- Purpose: the rail on which two open ball bushings run, carrying half the load of a linear slide.
- Bushings: for 15.875 mm shaft, open at the bottom, 490 N each, up to 500 mm/s.
- End blocks: inner faces 396.5 mm apart. Each has a seat 15.9 mm wide and 6.35 mm deep, and a 6.6 mm clearance hole for an M6 screw, which reaches 13.9 mm past the seat's floor.
- The shaft's ends must bear on both seat floors.
- Supports from below: four, each 44.45 mm long, at 50.8 and 152.4 mm either side of mid-length. Each passes an M5 screw that reaches 6.4 mm into the shaft.
- Made at 1,200 a year, for indoor use.

Rolling balls need a hard, ground surface, so I start from induction-hardened ground shafting and only work its ends and underside. Length is the blocks' spacing plus two seats: 396.5 + 12.7 = 409.2 mm. The ends are faced, with 1 mm chamfers to lead into seats and bushings.

Each end has an M6 thread 16 mm deep for the 13.9 mm of screw. Four M5 threads, 8 mm deep, enter from below, where the bushings are open and no ball crosses a hole. Taps won't cut the hard skin, so a 5.2 mm relief must remove it first. A relief 1.3 mm deep would be too shallow: at the hole's sides it gets only 0.8 mm below the round surface, and the skin of such shafting is commonly 1 to 1.5 mm deep. So the relief is 2.5 mm deep, which clears 1.9 mm of skin and leaves 6.4 - 2.5 = 3.9 mm of engaged thread, enough for an M5 screw in steel.

The free gap between supports is 57 mm. There 490 N gives 490 x 57 / 4 = 7 N m, or 18 MPa in the full section.

CAD program (build123d, mm):

```python
"""Guide shaft."""

from build123d import *

INCH = 25.4
STROKE = 11 * INCH
LEAD_IN = 0.5  # chamfer at the mouths of the end threads
M5 = (5, 0.8)
M6 = (6, 1)
LENGTH = 6.5 * INCH + STROKE
BLOCK_T = 24
SPAN = LENGTH - 2 * BLOCK_T
STATION_PITCH = 4 * INCH
STATIONS = [(k - 1.5) * STATION_PITCH for k in range(4)]  # supports
SIDES = (-1, 1)
SHAFT_D = 0.625 * INCH
SHAFT_SEAT_DEPTH = 0.25 * INCH
SHAFT_L = SPAN + 2 * SHAFT_SEAT_DEPTH
SHAFT_CHAMFER = 1
SHAFT_CROSS_THREAD, SHAFT_CROSS_DRILL = 8, 10.5  # depths
SHAFT_RELIEF_D, SHAFT_RELIEF_DEPTH = 5.2, 2.5  # takes the hard skin away before the tap, at the hole's sides too
SHAFT_END_THREAD, SHAFT_END_DRILL = 16, 19  # depths
HIGH = (Align.CENTER, Align.CENTER, Align.MAX)


def facing(at, way):
    """A plane on a face whose outward normal is way; holes go in against it."""
    return Plane(origin=at, z_dir=way)


def sunk_hole(d, depth, lead=LEAD_IN):
    """A flat-bottomed hole with a 90 degree lead-in, at the current locations."""
    Cylinder(d / 2, depth, align=HIGH, mode=Mode.SUBTRACT)
    Cone(d / 2, d / 2 + lead, lead, align=HIGH, mode=Mode.SUBTRACT)


def blind_thread(thread, depth, drilled, lead=LEAD_IN):
    """A tapped hole with its lead-in and the tap drill's run-on."""
    sunk_hole(thread[0], depth, lead)
    Cylinder(tap_drill(thread) / 2, drilled, align=HIGH, mode=Mode.SUBTRACT)


def tap_drill(thread):
    """The stock drill for a thread, to the nearest tenth."""
    return round(thread[0] - thread[1] + 0.001, 1)


with BuildPart() as shaft:
    Cylinder(SHAFT_D / 2, SHAFT_L, rotation=(0, 90, 0))
    chamfer(shaft.edges().filter_by(GeomType.CIRCLE), SHAFT_CHAMFER)
    with Locations(*[facing((e * SHAFT_L / 2, 0, 0), (e, 0, 0)) for e in SIDES]):  # end screws
        blind_thread(M6, SHAFT_END_THREAD, SHAFT_END_DRILL)
    with Locations(*[facing((x, 0, -SHAFT_D / 2), (0, 0, -1)) for x in STATIONS]):  # support screws
        Hole(SHAFT_RELIEF_D / 2, SHAFT_RELIEF_DEPTH)
        Hole(M5[0] / 2, SHAFT_CROSS_THREAD)
        Hole(tap_drill(M5) / 2, SHAFT_CROSS_DRILL)

result = shaft.part
```
